A floor-cleaning robot scrubs with two round pads that spin side by side at 180 rpm, and this is the layer of each pad that touches the floor. It is joined to a 3 mm cloth backing with a 36 mm hole, whose edge lies at a radius of about 64 mm, and a drive hub about 37 mm across reaches down to 3 mm above the floor at its centre. The other pad turns on an axis 134 mm away, each pad is pressed down with 5 N, water seeps in from above, and users wash the pads; 100,000 a year.

The layer must hold water, pick up fine dirt and survive washing, so it is microfibre terry, cut from the roll on a steel-rule die.

Its radius is 66 mm at most. With the axes 134 mm apart, that leaves 2 mm between the pads, so they don't catch each other as they spin. It also hides the backing's edge by about 2 mm, so that pile and not seam touches whatever the pad's edge meets.

The pile is 4 mm thick. The hub ends 3 mm above the floor, so the pile keeps it off hard floors and reaches into joints between tiles. The 36 mm hole is slightly smaller than the hub and stretches over it, which centres the cloth each time it is put back.

The 5 N spreads over about 12,000 mm², or 0.4 kPa, so the scrubbing comes from speed, 1.2 m/s at the rim. The edge is cut in 90 short lobes.

CAD program (build123d, mm):

```python
"""Mop pile."""

import math
from build123d import *

ADD = Mode.ADD
CUT = Mode.SUBTRACT
PAD_R = 66
PAD_HOLE = 36
PILE_T = 4


def polar(angle, r, start=(0, 0)):
    return start[0] + r * math.cos(math.radians(angle)), start[1] + r * math.sin(math.radians(angle))


def prisms(sketch, z0, z1, draft=0, on=Plane.XY):
    """The sketch's faces drawn from z0 to z1 of a plane; with draft they narrow toward z1."""
    way, solids = (1 if z1 > z0 else -1), []
    for face in sketch.faces():
        solid = Solid.extrude(face.moved(Location((0, 0, z0))), (0, 0, z1 - z0))
        if draft:
            walls = [f for f in solid.faces() if abs(f.normal_at().Z) < 0.5]
            solid = solid.draft(walls, Plane((0, 0, z0), z_dir=(0, 0, way)), draft)
        solids.append(solid.moved(on.location))
    return solids


def straight(sketch, z0, z1, mode=ADD, on=Plane.XY):
    add(prisms(sketch, z0, z1, 0, on), mode=mode)


def fringe(r, reach, count):
    """A cloth's edge of short, rounded tufts."""
    step = 360 / count
    with BuildSketch() as s:
        with BuildLine():
            for k in range(count):
                ThreePointArc(polar(k * step, r), polar((k + 0.5) * step, r + reach * (1, 0.7, 0.9)[k % 3]), polar((k + 1) * step, r))
        make_face()
        Circle(PAD_HOLE / 2, mode=CUT)
    return s.sketch


with BuildPart() as pile:
    straight(fringe(PAD_R - 1.8, 1.8, 90), 0, PILE_T)

result = pile.part
```
